- Stiffens the edge of a thin domed drone lid and presses it on the hull's gasket.
- Datum: hull axis; x across, y rearward.
- Lid: inside radius 178.8 at its edge; it leans in, to 178.47 at 2 above the ring's underside.
- Hatch below: a circle of radius 162 joined with a rectangle of 278 x 208, corners of 10. Batteries lift out through the rectangle, so it stays free.
- Gasket: foam strip 6 wide round the hatch; it pushes up with about 30 N in all.
- Hinge leaf: under the ring, M2.5 screws at x ±4.5, y 173.
- Two check straps, 10 wide, hold the open lid from x ±143.5, y −55, by M3 screws.
- A stop of 8 mm diameter meets the ring at x 0, y −173.
- Damp air, outdoors. 200 a year.

The ring has to be flat, stiff and light, and everything that it meets lies in one plane. I rout it from 2 mm phenolic laminate, which needs no tool of its own.

Its outside radius is 178.35, which leaves 0.45 for adhesive at the lid's edge. The lid leans in, so about 0.1 is left at the ring's top. The opening repeats the hatch, so the whole gasket has a face to press on. The ring is 16 wide round most of the edge. It narrows to about 9 at the rectangle's corners, which still covers the 6 mm strip.

The straps pull outside the battery rectangle, but inside the 162 circle. There I fill the opening in to x ±139 forward of y −48, which makes two gussets for the 3.4 strap holes. Radii of 3 ease the gussets' ends. Two 2.9 holes take the hinge leaf; the stop meets plain ring.

The model, in build123d:

```python
"""Lid ring. It presses on the gasket; two gussets beside the packs take the stays."""

import math
from build123d import *

CLEAR = {2: 2.4, 2.2: 2.6, 2.5: 2.9, 3: 3.4, 4: 4.5, 5: 5.3}  # clearance holes
OPENING_R = 162
BAY_X, BAY_Y, BAY_CORNER = 139, 104, 10  # the hatch is let out for the packs' corners
LID_WALL = 1.2
LID_R = 180
HINGE_LEAF_W = 18
HINGE_SCREW_Y = 173
STAY_Y = -55
STAY_TAIL = 7
PLATE_T = 2
DECK_SCREW = (143.5, 37)


def holes(points, diameter):
    """Round cut-outs in the sketch that is being drawn."""
    with Locations(*points):
        Circle(diameter / 2, mode=Mode.SUBTRACT)


STAY_X = DECK_SCREW[0]
STAY_SCREWS = [(side * STAY_X, STAY_Y) for side in (1, -1)]
LID_HINGE_SCREWS = [(side * HINGE_LEAF_W / 4, HINGE_SCREW_Y) for side in (-1, 1)]


def hatch(grow=0):
    with BuildSketch() as outline:
        Circle(OPENING_R + grow)
        RectangleRounded(2 * (BAY_X + grow), 2 * (BAY_Y + grow), BAY_CORNER + grow)
    return outline.sketch


with BuildSketch() as opening:
    add(hatch())
    with Locations(*[(math.copysign(BAY_X + LID_R / 2, x), y + STAY_TAIL - LID_R / 2) for x, y in STAY_SCREWS]):
        Rectangle(LID_R, LID_R, mode=Mode.SUBTRACT)
    fillet(opening.vertices().filter_by(lambda v: abs(v.Y - STAY_Y - STAY_TAIL) < 0.01), 3)
with BuildPart() as ring:
    with BuildSketch():
        Circle(LID_R - LID_WALL - 0.45)
        add(opening.sketch, mode=Mode.SUBTRACT)
        holes(LID_HINGE_SCREWS, CLEAR[2.5])
        holes(STAY_SCREWS, CLEAR[3])
    extrude(amount=PLATE_T)

result = ring.part
```
